Behind a robot's swivelling column, a cable harness and a hose conduit must be held clear of the casting. A vertical machined pad, 72 mm wide and 36 mm high, offers three M10 holes in a level row, 22 mm apart.

With the middle hole as datum, two bought clamps have to stand upright at a height of 64 mm, 72 mm to the right as one faces the pad, with their centres 54 and 140 mm out from the pad's face. Each clamp has a foot 54 mm long in the outward direction and 38 mm wide, and two M8 screws from below, 16 mm either side of its centre. Allow 200 N downward on each clamp while the robot moves. The line builds 300 robots a year.

The clamps want a level shelf and the pad is upright, so an angle with one square bend does it: 6 mm S235, cut by laser, folded and painted black.

The foot covers the pad with three 11 mm holes. Above the pad the blank widens toward the clamps' side, because they stand 72 mm off the screws. The shelf's upper face is at 64 mm, and it runs 167 mm out, just to the end of the outer clamp's foot. It tapers to 44 mm at its tip, where little bending is left. Four 9 mm holes take the clamp screws.

The weakest section is the row of screw holes, where 76 − 33 = 43 mm of width is left. There 200 N × (54 + 140) mm = 38.8 N m acts on 43 × 6² / 6 = 258 mm³, or 150 MPa, under two thirds of the yield strength.

The model, in CadQuery:

```python
"""Rear bracket. On the column's pad, with the middle hole as origin; x points up, and z out from the pad."""

from math import pi, sqrt
import cadquery as cq

CLEAR = {3: 3.4, 4: 4.5, 5: 5.5, 6: 6.6, 8: 9, 10: 11, 12: 13.5, 16: 17.5, 20: 22}


def neutral_layer(thickness, radius):
    return 0.38 if radius <= thickness else 0.43


def setback(thickness, radius=None):
    """How far the outer face of a square bend's flange lies beyond the bend line."""
    radius = radius or thickness
    return radius + thickness - pi / 4 * (radius + neutral_layer(thickness, radius) * thickness)


LEDGE_SCREWS = (-22, 0, 22)
BRACKET_T = 6
CLAMP_SCREWS = 16
SHELF_UP, SHELF_ALONG, SHELF_CLAMPS = 64, -72, (54, 140)  # the clamps' distances from the pad: harness, conduit

near = cq.selectors.NearestToPointSelector
bend = SHELF_UP - setback(BRACKET_T)
outer = 2 * BRACKET_T  # outer radius of the bend; the inner one is the thickness
start = SHELF_UP - outer  # where the flat on the pad ends and the bend begins
tip = SHELF_CLAMPS[1] + 22 + setback(BRACKET_T)
shoulder = 24 + setback(BRACKET_T)

# the flat on the pad
pad = (
    cq.Workplane("XY")
    .polyline([(-18, -38), (20, -38), (bend - 14, -94), (start, -94), (start, 38), (-18, 38)])
    .close()
    .pushPoints([(0, v) for v in LEDGE_SCREWS])
    .circle(CLEAR[10] / 2)
    .extrude(BRACKET_T)
    .edges("|Z and <X").fillet(5)
    .edges(near((20, -38, BRACKET_T / 2))).fillet(10)
    .edges(near((bend - 14, -94, BRACKET_T / 2))).fillet(5)
)

# the shelf, standing out from the pad
shelf = (
    cq.Workplane("YZ", origin=(SHELF_UP - BRACKET_T, 0, 0))
    .polyline([(-94, outer), (38, outer), (38, shoulder), (-50, tip), (-94, tip)])
    .close()
    .pushPoints([(SHELF_ALONG, d + side * CLAMP_SCREWS) for d in SHELF_CLAMPS for side in (-1, 1)])
    .circle(CLEAR[8] / 2)
    .extrude(BRACKET_T)
    .edges("|X and >Z").fillet(6)
    .edges(near((SHELF_UP - BRACKET_T / 2, 38, shoulder))).fillet(10)
)

# the bend between them
fold = (
    cq.Workplane("XZ", origin=(0, 38, 0))
    .moveTo(start, 0)
    .threePointArc((start + outer / sqrt(2), outer - outer / sqrt(2)), (SHELF_UP, outer))
    .lineTo(SHELF_UP - BRACKET_T, outer)
    .threePointArc((start + BRACKET_T / sqrt(2), outer - BRACKET_T / sqrt(2)), (start, BRACKET_T))
    .close()
    .extrude(38 + 94)
)

result = pad.union(fold).union(shelf)
```
